A robot's arm hangs on a shoulder shaft that crosses two chest plates. This part holds the shaft's bearings in the plates.

- Datum: the inner face of the inner plate; distances run outward along the shaft.
- The plates lie at 0 to 6 mm and 40 to 46 mm, each with a 46 mm bore. The outer one has four M4 threads on a 55 mm circle.
- The ball bearings, 25 x 37 x 7 mm, lie at 0 to 7 mm and 57 to 64 mm. Between their inner rings turns a sleeve 28.5 mm across.
- A gear 7 mm inward of the datum pushes sideways with up to 800 N.
- The arm and its load weigh 27 N, and tilt the shaft with about 8 N m.
- It must go in from the outside, bearings and shaft already fitted.

One turned tube of 6061-T6 carries both bearings and lines up the two plates.

The gear gives the large load: the inner bearing takes 800 × 67.5 / 57 = 950 N. All but 1 mm of its seat lies inside the inner plate, so that force goes straight into the plate. The outer bearing stands beyond the outer plate, toward the arm, which spreads the two 57 mm apart; 8 N m then adds only 140 N.

The tube is 45.96 mm outside where it passes the bores, and slides in from the arm's side. A flange, 64 mm across and 5 mm thick, stops on the outer plate and takes four M4 screws.

The seats are bored 0.012 mm under 37 mm for a press fit. Between them the bore is 33 mm, which gives each outer ring a shoulder and clears the sleeve by over 2 mm.

The model, in CadQuery:

```python
"""Shoulder housing."""

import cadquery as cq

CLEAR = {2: 2.4, 2.5: 2.9, 3: 3.4, 4: 4.5, 5: 5.5, 6: 6.6, 8: 8.5}  # clearance drills
LEAD_IN = 0.5  # chamfer on turned corners
PILOT_PLAY = 0.04  # off the diameter of every spigot
SEAT_PRESS = 0.012  # M7: a bearing's seat is so much under its outer ring
PROFILE = 30
SHOULDER_BEARING_OUTSIDE, SHOULDER_BEARING_WIDTH = 37, 7  # 6805
UPRIGHT_Y = 100
CHEST_Y = UPRIGHT_Y - PROFILE / 2  # outer face of the outer plate
GEAR_PLATE_Y = 39  # inner face of the inner plate
HOUSING_D, HOUSING_LENGTH, HOUSING_BORE = 46, 64, 33
HOUSING_FLANGE_D, HOUSING_FLANGE, HOUSING_CIRCLE = 64, 5, 55


def turned(outside, inside):
    """The half section (radius, z) of a turned piece, from its steps (diameter, from z, to z). Every outer corner has a lead-in."""
    points = [(d / 2, z) for d, z0, z1 in outside for z in (z0, z1)]
    points += [(d / 2, z) for d, z0, z1 in inside[::-1] for z in (z1, z0)]
    section = []
    for a, b, c in zip(points[-1:] + points, points, points[1:] + points[:1]):
        corner = cq.Vector(*b)
        back, on = cq.Vector(*a) - corner, cq.Vector(*c) - corner
        size = min(LEAD_IN, 0.2 * back.Length, 0.2 * on.Length)
        if on.cross(back).z > 0:
            section += [(corner + way.normalized() * max(size, 0.3)).toTuple()[:2] for way in (back, on)]
        else:
            section.append(b)
    return [(round(r, 3), round(z, 3)) for r, z in section]


def seats(outside, width, bore, length):
    """A bore with a bearing's seat at each end."""
    seat = outside - SEAT_PRESS
    return [(seat, 0, width), (bore, width, length - width), (seat, length - width, length)]


HOUSING_SEAT = CHEST_Y - GEAR_PLATE_Y
SHOULDER_HOUSING_SECTION = turned(
    [
        (HOUSING_D - PILOT_PLAY, 0, HOUSING_SEAT),
        (HOUSING_FLANGE_D, HOUSING_SEAT, HOUSING_SEAT + HOUSING_FLANGE),
        (HOUSING_D, HOUSING_SEAT + HOUSING_FLANGE, HOUSING_LENGTH),
    ],
    seats(SHOULDER_BEARING_OUTSIDE, SHOULDER_BEARING_WIDTH, HOUSING_BORE, HOUSING_LENGTH),
)

housing = cq.Workplane("XZ").polyline(SHOULDER_HOUSING_SECTION).close().revolve(360, (0, 0), (0, 1))
holes = (
    cq.Workplane("XY")
    .polarArray(HOUSING_CIRCLE / 2, 45, 360, 4)
    .circle(CLEAR[4] / 2)
    .extrude(HOUSING_LENGTH)
)

result = housing.cut(holes)
```
